This wheel passes a motor's torque to the hollow input sleeve of a robot's waist reducer. A cable tube, fixed to the housing, runs through its middle. Heights count from the sleeve's flat face.

- Sleeve: a spigot 80 mm across and 6 mm high centres the wheel; six M6 threads on a 104 mm circle.
- Pinion: 32 teeth, module 2, 20° pressure angle, 130 mm away. Its teeth reach from 1 mm below the face to 22 above.
- A shaft seal, 65 × 80 × 8, sits directly above the spigot and keeps grease off the cables.
- Housing: a bore of 204 mm; clear height 23 mm.
- Torque at the wheel: 123 N m peak, reversing, at up to 925 rpm.
- Runs in grease. 300 a year.

A centre distance of 130 mm at module 2 means 130 teeth in all, so this wheel has 98. It measures 200 mm over the tips and clears the housing by 2 mm all round.

At the peak the tooth force is 123 / 0.098 = 1,255 N. With a 20 mm face, bending is 1,255 / (20 × 2 × 0.44) = 71 MPa. That is modest, but the load reverses all day, so I choose 42CrMo4 with hardened teeth for wear. The blank is turned, drilled and hobbed. The bore is ground last, after hardening, because it centres the wheel.

One 80 mm bore does two jobs: its lower 6 mm sit on the spigot and the next 8 hold the seal. That sets the web at 14 mm. The toothed rim stands 6 mm higher, round a recess of 160 mm, so the M6 heads end level with it and stay within the height.

CAD program (build123d, mm):

```python
"""Centre gear."""

import math
from typing import NamedTuple
from build123d import *

STOCK = 3  # left on cast faces that are machined
LEAD = 0.8  # chamfer at the mouth of a seat
EDGE = 0.5  # break on a cut edge that a hand meets
DRILL_POINT = 140


class Thread(NamedTuple):
    pitch: float
    clearance: float
    head: float
    key: float


M = {3: Thread(0.5, 3.4, 5.5, 2.5), 4: Thread(0.7, 4.5, 7, 3), 5: Thread(0.8, 5.5, 8.5, 4), 6: Thread(1, 6.6, 10, 5),
     8: Thread(1.25, 9, 13, 6), 10: Thread(1.5, 11, 16, 8), 12: Thread(1.75, 13.5, 18, 10), 16: Thread(2, 18, 24, 14)}
GEAR_MODULE = 2
GEAR_TEETH = 98
GEAR_W = 20
GEAR_WEB = 14
GEAR_BORE = 80
GEAR_CIRCLE = 104
BACKLASH = 0.08


def polar(r, angle, x=0, y=0):
    return x + r * math.cos(math.radians(angle)), y + r * math.sin(math.radians(angle))


def ring(face, d, count, start=0, step=None):
    return [face * Pos(*polar(d / 2, start + k * (step or 360 / count))) for k in range(count)]


def belt(circles):
    """The outline of a belt laid anticlockwise round circles (x, y, r); a negative r bends it inward."""
    runs = []
    for (x0, y0, r0), (x1, y1, r1) in zip(circles, circles[1:] + circles[:1]):
        way = math.atan2(y1 - y0, x1 - x0) - math.asin((r1 - r0) / math.hypot(x1 - x0, y1 - y0))
        right = Vector(math.sin(way), -math.cos(way))
        runs.append((Vector(x0, y0) + right * r0, Vector(x1, y1) + right * r1))
    with BuildSketch() as outline:
        with BuildLine():
            for (a, b), (c, _) in zip(runs, runs[1:] + runs[:1]):
                Line(a, b)
                TangentArc(b, c, tangent=b - a)
        make_face()
    return outline.face()


def pad(w, h, r, x=0, y=0):
    return belt([(x + i * (w / 2 - r), y + j * (h / 2 - r), r) for i, j in ((1, 1), (-1, 1), (-1, -1), (1, -1))])


def arc_slot(r, first, last, width, centre=(0, 0)):
    with BuildSketch() as slot:
        with BuildLine(mode=Mode.PRIVATE) as line:
            CenterArc(centre, r, first, last - first)
        SlotArc(line.edge(), width)
    return slot.face()


def turned(*profile):
    """A body of revolution about z from (diameter, z) or (diameter, z, corner radius) points."""
    with BuildPart() as body:
        with BuildSketch(Plane.XZ) as section:
            Polygon(*[(p[0] / 2, p[1]) for p in profile], align=None)
            for d, z, r in (p for p in profile if len(p) == 3):
                fillet(section.vertices().sort_by_distance((d / 2, z))[0], r)
        revolve()
    return body.part


def stepped(start, outside, inside=(), edge=LEAD):
    """The section of a turned piece from (diameter, up to z) steps; its outside corners are chamfered."""
    def run(steps):
        return [Vector(d / 2, z) for (d, top), bottom in zip(steps, [start] + [z for _, z in steps]) for z in (bottom, top)]

    points, section = run(outside) + run(inside or [(0, outside[-1][1])])[::-1], []
    for a, b, c in zip(points[-1:] + points, points, points[1:] + points[:1]):
        size = min(edge, (b - a).length / 4, (c - b).length / 4)
        convex = b.X and size > 0.05 and (b - a).cross(c - b).Z > 0
        section += [b + (a - b).normalized() * size, b + (c - b).normalized() * size] if convex else [b]
    return [(round(2 * p.X, 3), round(p.Y, 3)) for p in section]


def gear_outline(teeth):
    """Involute teeth, 20 degrees, the first on +x."""
    pitch_r, pressure = GEAR_MODULE * teeth / 2, math.radians(20)

    def half_angle(r):
        roll = math.acos(pitch_r * math.cos(pressure) / r)
        return math.degrees((math.pi * GEAR_MODULE / 2 - BACKLASH) / 2 / pitch_r + math.tan(pressure) - pressure - math.tan(roll) + roll)

    radii, step = [pitch_r + k * GEAR_MODULE for k in (-0.9, 0, 1)], 360 / teeth
    with BuildSketch() as outline:
        with BuildLine():
            for k in range(teeth):
                rising, falling = ([polar(r, k * step + side * half_angle(r)) for r in radii] for side in (-1, 1))
                ThreePointArc(*rising)
                Line(rising[-1], falling[-1])
                ThreePointArc(*falling)
                ThreePointArc(falling[0], polar(pitch_r - 1.25 * GEAR_MODULE, (k + 0.5) * step), polar(radii[0], (k + 1) * step - half_angle(radii[0])))
        make_face()
    return outline.face()


class Cut(NamedTuple):
    """A machined feature at each of its places."""
    how: str  # face, pocket, seat (a fitting bore), spigot, slot, lead (a bore's chamfer), rim (an outline's), edge (a straight one's), drill, counterbore, ream or tap
    at: list
    size: float | tuple  # a diameter, or (width, height); an edge's length along x, with the metal toward +y
    depth: float = 0
    above: float = 0  # stock over the place, which is cleared too
    cored: float = 0  # the hole that is there already
    through: bool = False
    point: float = 0  # the cone that a twist drill leaves in a counterbore's floor
    arc: tuple = ()  # a slot's radius round its place, and its first and last angle
    corner: float = 10  # of an oblong
    span: float = 360  # of a round rim, evenly about its place's x


def tap_drill(m):
    return round((m - M[m].pitch) * 10 + 0.01) / 10


def edge_break(cut):
    """The groove that a chamfer mill's point runs along a rim or an edge."""
    def vee(at):
        return (at - 2 * EDGE, EDGE), (at + 2 * EDGE, -3 * EDGE), (at + 6 * EDGE, EDGE)

    with BuildPart() as chip:
        if cut.how == "edge":
            with BuildSketch(Plane.YZ):
                Polygon(*vee(-4 * EDGE), align=None)
            extrude(amount=cut.size / 2, both=True)
        elif isinstance(cut.size, tuple):
            with BuildSketch(Plane.XZ) as section:
                Polygon(*vee(cut.size[0] / 2), align=None)
            sweep(section.sketch, pad(*cut.size, cut.corner).outer_wire())
        else:
            with BuildSketch(Plane.XZ.rotated((0, 0, -cut.span / 2))) as section:
                Polygon(*vee(cut.size / 2), align=None)
            revolve(section.sketch, revolution_arc=cut.span)
    return chip.part


def cutter_shape(cut):
    d, top = cut.size, cut.above
    if cut.how in ("rim", "edge"):
        return edge_break(cut)
    if isinstance(d, tuple):
        return Solid.extrude(pad(*d, cut.corner).moved(Pos(0, 0, -cut.depth)), (0, 0, cut.depth + top))
    if cut.how == "slot":
        return Solid.extrude(arc_slot(*cut.arc, d), (0, 0, -cut.depth))
    if cut.how == "spigot":
        return turned((d - 2 * LEAD, 0), (d, -LEAD), (d, -cut.depth), (d + 4 * STOCK, -cut.depth), (d + 4 * STOCK, 0))
    wall = [(d, top), (d, -cut.depth), (0, -cut.depth - cut.point)]
    if cut.how == "lead":
        wall = [(d + 2 * LEAD, 0), (d, -LEAD), (0, -LEAD)]
    elif cut.how == "seat":
        wall[:1] = [(d + 2 * LEAD, 0), (d, -LEAD)]
    elif cut.how in ("tap", "ream") and not cut.through:
        pilot, run_out = (tap_drill(d), 3 * M[d].pitch) if cut.how == "tap" else (d - 0.1, 2)
        point = pilot / 2 / math.tan(math.radians(DRILL_POINT / 2))
        wall[2:] = [(pilot, -cut.depth), (pilot, -cut.depth - run_out), (0, -cut.depth - run_out - point)]
    return turned((0, wall[0][1]), *wall)


def machine(cuts):
    """Takes the listed features off the part that is being built."""
    add([shape.moved(place) for cut in cuts for shape in [cutter_shape(cut)] for place in cut.at], mode=Mode.SUBTRACT)


def holes(at, m, depth, above=0):
    return Cut("drill", at, M[m].clearance, depth, above, through=True)


GEAR_SECTION = stepped(0, [(GEAR_MODULE * (GEAR_TEETH + 2), GEAR_W)], [(GEAR_BORE, GEAR_WEB), (2 * GEAR_BORE, GEAR_W)], 0.4)
GEAR_SCREWS = ring(Pos(0, 0, GEAR_WEB), GEAR_CIRCLE, 6)
GEAR_CUTS = [holes(GEAR_SCREWS, 6, GEAR_WEB)]

with BuildPart() as gear:
    extrude(gear_outline(GEAR_TEETH), GEAR_W, dir=(0, 0, 1))
    add(turned(*GEAR_SECTION), mode=Mode.INTERSECT)
    machine(GEAR_CUTS)

result = gear.part
```
